Between a robot's tool flange and the bracket of its welding head sits one adapter. Origin: centre of the flange face; y and z lie in that face.

- Flange: ISO 9409-1-50-4-M6, with four M6 threads at y and z = ±17.7 mm, a 31.5 mm recess 6 mm deep, and a 6 mm pin hole at y = +25 mm.
- Bracket: a foot 12 mm wide, centred on y = −6 mm, from z = −31 to +29 mm, standing 10 mm in front of the flange.
- The bracket has 3 mm pin holes at z = ±15 mm. At z = +22 mm it has a through hole for an M5 screw from the front; at z = −22 mm it is too deep for that and has an M5 thread instead.
- The head must return to its place after removal.
- Load: 200 N sideways at the nozzle tip, 272 mm in front of the flange face and 164 mm below the axis.
- Welding fume all round. 300 a year.

Locating faces should stay bare, and welding fume attacks plain steel, so the adapter is turned from 304 stainless bar and drilled from both sides.

It is a disc of 68 mm, which reaches to the ends of the bracket's foot, with a 4 mm pilot of 31.46 mm that centres it in the flange. A 26 mm bore takes out weight. The 6 mm pin is pressed into the adapter, so the robot's flange stays plain.

The M6 heads sink 6.5 mm deep, below the front face.

A sideways push makes 200 N × 0.262 m = 52 N·m at the bracket's foot. Over half its width, 6 mm, that pulls 8.7 kN on two M5 screws. The upper one therefore gets a thread through the full 10 mm. The lower one comes from behind through a countersunk hole, so the bracket goes on before the adapter meets the robot. Two pressed 3 mm pins locate the bracket.

The model, in build123d:

```python
"""Adapter. The origin lies on the axis, 45 mm behind the flange face; forward is -Z, and the brief's y and z are -Y and -X here."""

from dataclasses import dataclass
from functools import cache
from build123d import *

SLIP = 0.04  # clearance of the pilot, on its diameter
DOWEL_GRIP = 0.02
PITCH = {2.5: 0.45, 3: 0.5, 4: 0.7, 5: 0.8, 6: 1, 8: 1.25, 12: 1.75}
CLEARANCE = {2.5: 2.9, 3: 3.4, 4: 4.5, 5: 5.5, 6: 6.6, 8: 9}
SUNK_HEAD = 2.24  # ISO 10642, in diameters
DRILL_POINT = 0.3  # 118 degrees, in diameters
TOOL_FACE = 45
ISO_CIRCLE = 50
ISO_RECESS = 31.5
ISO_DOWEL = 6
ADAPTER_D, ADAPTER_T, ADAPTER_BORE = 68, 10, 26
BRACKET_T = 12
BRACKET_FOOT = TOOL_FACE + ADAPTER_T
BRACKET_SCREW_Z = 22
BRACKET_DOWEL_Z = 15
FLIP = Rot(180, 0, 0)
FRONT = Rot(0, 90, 0)
BACK = Rot(0, -90, 0)


@dataclass(frozen=True)
class Holes:
    """A pattern of like holes; each place lies on the face with its z pointing out of the metal."""
    name: str
    places: list
    d: float
    depth: float
    thread: float = 0  # tapped length
    fine: float = 0  # pitch, if not coarse
    sunk: bool = False
    draw: float = 0  # of a countersink whose screw stands off its axis
    counterbore: tuple = ()  # diameter, depth
    reamed: bool = False

    pitch = property(lambda h: h.fine or PITCH[h.d])
    core = property(lambda h: round(h.d - h.pitch + 0.001, 2 if h.d < 3 else 1))
    bit = property(lambda h: h.core if h.thread else h.d)
    point = property(lambda h: DRILL_POINT * h.bit if h.bit < 12 else 0)  # larger drills are flat


def drill(*patterns):
    """Cuts hole patterns into the part that is being built."""
    for h in patterns:
        steps = [(h.d, 0), (h.d, -h.depth)]
        if 0 < h.thread < h.depth:
            steps[1:] = [(h.d, -h.thread), (h.core, -h.thread), (h.core, -h.depth)]
        if h.sunk:
            mouth = sink_d(h)
            steps[:1] = [(mouth, 0), (h.d, (h.d - mouth) / 2)]
        if h.counterbore:
            wide, deep = h.counterbore
            steps[:1] = [(wide, 0), (wide, -deep), (h.d, -deep)]
        steps[0] = (steps[0][0] + 0.2 * h.sunk, 0.1)
        tool = revolve(half_section([(0, 0.1), *steps, (0, -h.depth - h.point)]), Axis.Z, mode=Mode.PRIVATE)
        with Locations(*h.places):
            add(tool, mode=Mode.SUBTRACT)


def sink_d(holes):
    return round(SUNK_HEAD * int(holes.d) + (2 * holes.draw or 0.05), 2)


def outline(points, plane=Plane.XY):
    """A closed sketch through (x, y) or (x, y, corner radius)."""
    with BuildSketch(plane) as sketch:
        Polygon(*[p[:2] for p in points], align=None)
        for x, y, r in (p for p in points if len(p) == 3):
            fillet(sketch.vertices().sort_by_distance((x, y, 0))[0], r)
    return sketch.sketch


def half_section(points):
    """The sketch of a turned shape, through (diameter, z) or (diameter, z, corner radius)."""
    return outline([(d / 2, *rest) for d, *rest in points], Plane.XZ)


def bolt_circle(d, count, z, start=0, facing=Location()):
    return [Rot(0, 0, start + k * 360 / count) * Pos(d / 2, 0, z) * facing for k in range(count)]


def dowel_seats(places, d, depth):
    return Holes("dowel seats", places, d - DOWEL_GRIP, depth, reamed=True)


TOOL_DOWEL = Pos(0, -ISO_CIRCLE / 2, -TOOL_FACE)
TOOL_FRAME = Location(Plane((0, 0, 0), x_dir=(0, 0, -1), z_dir=(-1, 0, 0)))  # x forward, z up
BRACKET_TOP_SCREW = Pos(BRACKET_FOOT + 3, -BRACKET_T / 2, BRACKET_SCREW_Z) * FRONT
BRACKET_LOW_SCREW = Pos(TOOL_FACE, -BRACKET_T / 2, -BRACKET_SCREW_Z) * BACK
BRACKET_DOWELS = [Pos(BRACKET_FOOT, -BRACKET_T / 2, side * BRACKET_DOWEL_Z) * FRONT for side in (1, -1)]
ADAPTER_HOLES = [Holes("tool screw holes", bolt_circle(ISO_CIRCLE, 4, -BRACKET_FOOT, 45, FLIP), CLEARANCE[6], ADAPTER_T + 0.5, counterbore=(11, 6.5)),
                 Holes("bracket thread", [TOOL_FRAME * BRACKET_TOP_SCREW * Pos(0, 0, -3)], 5, ADAPTER_T + 3.5, ADAPTER_T + 2),
                 Holes("bracket screw hole", [TOOL_FRAME * BRACKET_LOW_SCREW], CLEARANCE[5], ADAPTER_T + 0.5, sunk=True),
                 dowel_seats([TOOL_DOWEL], ISO_DOWEL, ADAPTER_T + 1), dowel_seats([TOOL_FRAME * p for p in BRACKET_DOWELS], 3, 5)]


def adapter_outside():
    pilot = ISO_RECESS - SLIP
    return [(pilot - 1, 4 - TOOL_FACE), (pilot, 3.5 - TOOL_FACE), (pilot, -TOOL_FACE), (ADAPTER_D, -TOOL_FACE), (ADAPTER_D, 1 - BRACKET_FOOT), (ADAPTER_D - 2, -BRACKET_FOOT)]


@cache
def make_adapter():
    with BuildPart() as adapter:
        revolve(half_section([*adapter_outside(), (ADAPTER_BORE, -BRACKET_FOOT), (ADAPTER_BORE, 4 - TOOL_FACE)]), Axis.Z)
        drill(*ADAPTER_HOLES)
    return adapter.part


result = make_adapter()
```
